Design the frame of a paint spray gun: hand grip, hook for an 8 mm rod, and all air and paint passages. Quantity: 20,000 a year.

Datum: centre of the front face; x back along the needle, z up, mm. Fittings screw in at (x,z):
- nozzle, M12x1, (0,0), forward
- needle packing screw, M7x0.75, (31,0), back, adjustable with needle fitted
- paint knob, M9x0.75, (80.5,0), back
- air valve, M12x1, (50.5,-30), forward
- fan valve, M12x1, (64.5,-14.5), left, 18 off centre
- throttle, M10x1, (86,-131), down
- hose inlet, M12x1, (108.4,-134), down, 15° back
- cup inlet, M14x1, (20,21.3), up, 30° back

A 6.9 mm pivot pin crosses at (45.2,18.8), between trigger sides 18.8 apart. A second 6.9 mm pin, which pulls the needle, crosses between them at (39,0.3) and swings about the pivot with the trigger, 10° back and 2.2° forward. The 36 mm head takes atomising air 3.7 left and fan air 3.7 right, both 12.5 down, and a 4 mm dowel 9.8 left and down.

Air reaches 12 bar. The cup takes 100 N sideways, 169 mm above its seat.

The frame is drilled from many sides and holds 12 bar, so it must be dense right through. I forge it in 6061-T6 aluminium, then machine and anodise it. The forging has one parting plane, drafted sides and round edges.

It is 18 mm thick, which leaves the trigger 0.4 mm a side. Round bosses carry most of the fittings. Beside the M12 threads of the air and fan valves they keep about 1.4 mm of wall, and 12 bar gives 1.2 x 6/1.4 = 5 MPa. The cup's boss is 19.8 mm across; the sideways push bends it to about 30 MPa.

Every passage is a straight drilling. The left air line is drilled from both ends, and a pressed 5 mm ball closes the rear one. The right line runs forward from the fan valve.

A window of about 19 by 12 mm, right through the frame, lets the needle's pin cross and swing, with at least 2 mm to spare all round. It also opens the space behind the packing screw, so a blade can turn it with the needle in place. The hook leaves 11 mm for the rod. Shallow grooves roughen the grip.

The part in build123d (millimetres):

```python
"""Body."""

from functools import cache
from math import cos, hypot, radians, sin
from build123d import *

def seat(x, z, lean):
    """A face on the centre plane whose axis leans back from upright by lean."""
    return Plane((x, 0, z), x_dir=(0, 1, 0), z_dir=(sin(radians(lean)), 0, cos(radians(lean))))


HEAD = seat(0, 0, -90)
REAR = seat(80.5, 0, 90)
VALVE = seat(50.5, -30, -90)
FOOT = seat(86, -131, 180)
INLET = seat(108.4, -134, 165)
CUP = seat(20, 21.3, 30)
FAN = Plane.XZ.shift_origin((64.5, 0, -14.5)).offset(18)
PIVOT = Plane.XZ.shift_origin((45.2, 0, 18.8))
GLAND = seat(31, 0, 90)  # the window's front wall, which takes the packing screw
M14 = (14, 1)
M12 = (12, 1)
M10 = (10, 1)
M9 = (9, 0.75)
M7_FINE = (7, 0.75)
POINT = 0.3  # height of a 118 degree drill point over its diameter
HALF = 9  # half thickness
STOCK = 1  # forged on the faces that are machined
FRAME = [
    (2, -15.5, 2, 1, 3, 1), (7, -18, 8, 0.5, 3, 6), (50.8, -18, 1.2, 2.5, 3, 3.5), (50.8, -36.6, 1.5, 2.5, 3.5, 1),
    (68.4, -36.9, 3, 3.2, 3.5, 6), (79.6, -81.4, 4, 3.7, -1.7, 6),
    (52, -88.6, 1.6, 5, 0.3, 0.6), (51.7, -92.2, 1.6, 5, 1.7, 0.6), (67.6, -89.3, 1, 8, 3.6, 4),  # finger rest
    (79.2, -131.8, 1.5, 8.5, 3.5, 1.5), (113.8, -131.8, 1.5, -6, 3.5, 1.5),
    (114.6, -118, 40, -7.5, 0, 33), (108.8, -91.5, 110, -7.5, -1, 100), (91.9, -50, 13, -4.8, 0.3, 16), (97.8, -41, 11, -2.6, 2.8, 13),
    (110.6, -36.3, 1.7, -4.5, 0.6, 0.6), (110.3, -32.5, 1.7, -4.5, -1.2, 0.6), (103.7, -32.4, 1, -2.5, -1.3, 2),  # beavertail
    (102.9, -21.7, 2.5, -2.3, -2.2, 1), (82.4, -21.9, 2, -2.3, -2.2, 4), (80.2, 7.8, 2.5, -2.3, -2.2, 1), (64.8, 8, 1.5, -1.2, -2.2, 3),
    (57.5, 23.5, 16, -1.5, -2.2, 14), (44, 26.5, 9, 0.3, -2.7, 7), (30, 17.2, 2, 0.6, -2.7, 4), (11, 17.2, 20, 0.5, -3, 17), (2, 14, 2, 1, -3, 1)]
HOOK_HALF = 4.5
HOOK = [
    (37, 19, 1, 4, 0.5, 0.5), (62, 13, 1, -2, 1.5, 0.5), (61.2, 26.3, 6, -1.5, 1.5, 7.5), (74, 26.7, 5, 1.4, 1.5, 6.4), (75, 19.3, 2.3, 1.3, 1.4, 1),
    (80.4, 19.3, 2.3, -1.5, 1.4, 1), (79, 33.4, 10, -1.3, -1.5, 8.5), (57, 32.9, 45, 0.3, -1.5, 43), (38, 22.5, 1, 3.5, -0.3, 0.5)]
WINDOW = [(31, -6, 2, -1.7, -1.5, 3.5), (50, -6, 2, 2, -1.5, 3.5), (50, 6.5, 2, 2, 1.7, 3.5), (31, 6.5, 2, -1.7, 1.7, 3.5)]
BARREL_D, BARREL_L, SCOOP_END = 36, 6, 15
CUP_BOSS, INLET_BOSS, VALVE_BOSS, REAR_BOSS, FAN_BOSS_D = (19.8, 20), (16.4, 7), (15, 18), (13, 3), 15  # diameter, length
GROOVE_W, GROOVE_DEEP, GROOVE_INSET, DRAFT = 1, 0.8, 1.2, 4
BACK_GRIP, FRONT_GRIP = (-58.5, -3.6, 19, 5.7, 15), (-95.5, -3.4, 10, 9.2, 8)  # first height, pitch, count, length, slant
NOZZLE_BORE, NOZZLE_SEAT_D, PAINT_BORE, NEEDLE_HOLE = (11, 9.5), 9.8, (7, 17), (3.3, 21.5)
KNOB_BORE, COLLAR_BORE, PACKING_BORE = (8.3, 16), (7.5, 32), (6.3, 59)
VALVE_MOUTH, HOUSING_BORE, NOSE_BORE, POPPET_BORE, SPRING_POCKET = (12.2, 1.5), (11, 16.5), (10, 22.5), (9.8, 39.5), (8, 48)
MOUTH_LEAD = 12.8  # countersink that leads an O-ring into the valve's mouth; another leads into the nose's bore
FAN_BORE, FAN_SEAT, FAN_SEAT_D = (11, 17), (4.5, 23), 5.7
ROD_BORE, THROTTLE_SEAT = (9, 86), (6, 98)
INLET_BORE, GRIP, GRIP_BORE = (11, 18), seat(103.3, -122, 150), (7, 33)
CUP_BORE, PAINT_WAY, PAINT_HOLE = (13, 13), seat(15.5, 8.9, 20), (4.5, 7.5)  # the paint hole comes down behind the nozzle's seat
PIN_D = 7
FACED = [(HEAD, 50), (REAR, 16), (VALVE, 16), (FAN, 20), (FOOT, 16), (INLET, 20), (CUP, 20)]  # seat, cutter
TAPPED = {"nozzle": (HEAD, M12, 8), "packing": (GLAND, M7_FINE, 6), "knob": (REAR, M9, 14), "valve": (VALVE, M12, 8),
          "fan": (FAN, M12, 11.5), "throttle": (FOOT, M10, 13.5), "air": (INLET, M12, 16), "paint": (CUP, M14, 11.5)}
AIRWAY_Y, AIRWAY_Z = 3.7, -12.5  # left: atomising air, drilled from both ends; right: horn air
LEFT_AIRWAY, RIGHT_AIRWAY = HEAD * Pos(-AIRWAY_Y, -AIRWAY_Z), HEAD * Pos(AIRWAY_Y, -AIRWAY_Z)
PLUG = seat(82, AIRWAY_Z, 90) * Pos(-AIRWAY_Y, 0)
AIRWAY = (5, 38)
AIRWAY_LEAD = (5.5, 20)
HORN_AIRWAY = (5, 65)
BACK_AIRWAY = (4.8, 46)
BALL_SEAT = (4.97, 6)
RISER = Plane(VALVE.origin + (0, 0, -2), z_dir=(-0.8, 0.15, -0.6))  # from the valve's mouth up to the fan chamber
RISER_HOLE = (6, 26)
INDEX_AT = Vector(13.8, 0).rotate(Axis.Z, 135)
INDEX_DRILL = (3.8, 7)
INDEX_SEAT = (3.98, 6)
UP = (Align.CENTER, Align.CENTER, Align.MIN)


def turned(*corners):
    """A solid of revolution about z through corners (diameter, z), or (diameter, z, radius) where they are round."""
    with BuildPart() as part:
        with BuildSketch(Plane.XZ) as section:
            Polygon(*[(d / 2, z) for d, z, *_ in corners], align=None)
            for d, z, r in (corner for corner in corners if len(corner) == 3):
                fillet(section.vertices().sort_by_distance((d / 2, z))[0], r)
        revolve(axis=Axis.Z)
    return part.part


def drilled(d, depth, point=POINT):
    """A drilled hole down from z = 0."""
    return turned((0, 2), (d, 2), (d, -depth), (0, -depth - point * d))


def countersunk(d):
    """A 90 degree countersink down from z = 0."""
    return turned((0, 0), (d, 0), (0, -d / 2))


def outline(rows):
    """A face on the XY plane through corners (x, y, radius)."""
    with BuildSketch() as sketch:
        with BuildLine():
            FilletPolyline([row[:2] for row in rows], radius=[row[2] for row in rows], close=True)
        make_face()
    return sketch.face()


def pillow(rows, half):
    """A forged slab, parted at y = 0: its outline leans in with draft and rounds over to the flat sides."""
    levels = []
    for angle in (0, 15, 30, 45, 60, 72, 82):
        rise = sin(radians(angle)) / sin(radians(82))
        turn = (1 - cos(radians(angle))) / (1 - cos(radians(82)))
        corners = []
        for x, z, r, dx, dz, side_r in rows:
            draft = 0.08 * half / hypot(dx, dz)
            f = draft * rise + (1 - draft) * turn ** 1.5
            corners.append((x + f * dx, z + f * dz, r + f * (side_r - r)))
        levels.append(Plane.XZ.offset(half * rise) * outline(corners))
    with BuildPart() as part:
        loft(levels)
        mirror(about=Plane.XZ)
    return part.part


def grip_grooves(frame):
    """Shallow grooves that wrap round both shoulders of the grip's left side."""
    edge = outline([row[:3] for row in FRAME])
    with BuildPart() as part:
        with BuildSketch(Plane.XZ):
            for (first, pitch, count, length, slant), way in ((BACK_GRIP, 1), (FRONT_GRIP, -1)):
                for z in (first + k * pitch for k in range(count)):
                    x = way * max(way * v.X for v in edge.intersect(Edge.make_line((60, z), (130, z))).vertices())
                    with Locations(Vector(x, z) - Vector(way * (GROOVE_INSET + length / 2), 0).rotate(Axis.Z, slant)):
                        SlotOverall(length, GROOVE_W, rotation=slant)
        extrude(amount=HALF + 1, taper=-DRAFT)
        add(Pos(Y=GROOVE_DEEP) * frame, mode=Mode.SUBTRACT)
    return part.part


@cache
def body_forging():
    frame = pillow(FRAME, HALF)
    with BuildPart() as barrel:
        with Locations(HEAD):
            add(turned((0, STOCK + 1.2), (BARREL_D - 2, STOCK + 1.2), (BARREL_D, 0), (BARREL_D, -BARREL_L), (BARREL_D - 4, -SCOOP_END - 4), (0, -SCOOP_END - 5)))
        with BuildSketch():  # the barrel's sides sweep in to the frame
            with BuildLine():
                arc = RadiusArc((BARREL_L - 0.3, BARREL_D / 2 + 0.5), (SCOOP_END, HALF - 0.3), -14)
                Polyline(arc @ 1, (SCOOP_END + 6, HALF - 3), (SCOOP_END + 6, BARREL_D), arc @ 0)
            make_face()
            Polygon((-STOCK - 1.1, 0), (-STOCK, 20), (-5, 20), (-5, 0), align=None)  # draft on its face
            mirror(about=Plane.XZ)
        extrude(amount=BARREL_D, both=True, mode=Mode.SUBTRACT)
    grooves = grip_grooves(frame)
    with BuildPart() as part:
        add([frame, pillow(HOOK, HOOK_HALF), barrel.part])
        for plane, (d, length) in ((CUP, CUP_BOSS), (INLET, INLET_BOSS), (VALVE, VALVE_BOSS), (REAR, REAR_BOSS)):
            with Locations(plane):
                add(turned((0, STOCK + 0.6), (d - 1, STOCK), (d, 0.2), (d, -length), (d - 3, -length - 7), (0, -length - 8)))
        with Locations(FAN):
            foot = FAN.origin.Y + HALF - 0.1
            add(turned((0, STOCK), (FAN_BOSS_D - 0.2, STOCK), (FAN_BOSS_D + 0.9, foot, 2), (FAN_BOSS_D + 6, foot), (0, foot - 1)))
        with BuildSketch(FAN.offset(HALF + FAN.origin.Y - 0.2)):  # wedge that shows which way the fan widens
            with BuildLine():
                ThreePointArc((-4.6, 14.8), (3.5, 12.9), (9.3, 7.5))
                ThreePointArc((9.3, 7.5), (2.8, 10.6), (-4.6, 10.2))
                Line((-4.6, 10.2), (-4.6, 14.8))
            make_face()
        extrude(amount=0.8)
        add(pillow(WINDOW, HALF + 0.2), mode=Mode.SUBTRACT)
        add([grooves, grooves.mirror(Plane.XZ)], mode=Mode.SUBTRACT)
    return part.part


flat = [(HEAD, NOZZLE_BORE), (REAR, KNOB_BORE), (REAR, COLLAR_BORE), (VALVE, VALVE_MOUTH), (VALVE, HOUSING_BORE), (VALVE, NOSE_BORE),
        (FAN, FAN_BORE), (CUP, CUP_BORE), (PLUG, BALL_SEAT), (HEAD * Pos(INDEX_AT), INDEX_SEAT)]
pointed = [(HEAD, PAINT_BORE), (HEAD, NEEDLE_HOLE), (REAR, PACKING_BORE), (VALVE, POPPET_BORE), (VALVE, SPRING_POCKET), (FAN, FAN_SEAT),
           (FOOT, ROD_BORE), (FOOT, THROTTLE_SEAT), (INLET, INLET_BORE), (GRIP, GRIP_BORE), (RISER, RISER_HOLE),
           (PAINT_WAY, PAINT_HOLE), (HEAD * Pos(INDEX_AT), INDEX_DRILL),
           (LEFT_AIRWAY, AIRWAY), (PLUG, BACK_AIRWAY), (RIGHT_AIRWAY, AIRWAY_LEAD), (RIGHT_AIRWAY, HORN_AIRWAY)]
with BuildPart() as part:
    add(body_forging())
    for plane, d in FACED:
        with Locations(plane):
            Cylinder(d / 2, 3, align=UP, mode=Mode.SUBTRACT)
    for plane, (d, depth) in flat + [(plane, (thread[0], depth)) for plane, thread, depth in TAPPED.values()]:
        add(plane * drilled(d, depth, 0), mode=Mode.SUBTRACT)
    for plane, (d, depth) in pointed:
        add(plane * drilled(d, depth), mode=Mode.SUBTRACT)
    for plane, depth, d in ((HEAD, NOZZLE_BORE[1], NOZZLE_SEAT_D), (FAN, FAN_BORE[1], FAN_SEAT_D),
                            (VALVE, 0, MOUTH_LEAD), (VALVE, HOUSING_BORE[1], HOUSING_BORE[0])):
        add(plane.offset(-depth) * countersunk(d), mode=Mode.SUBTRACT)
    with Locations(PIVOT):
        Cylinder(PIN_D / 2, 4 * HALF, mode=Mode.SUBTRACT)

result = part.part
```
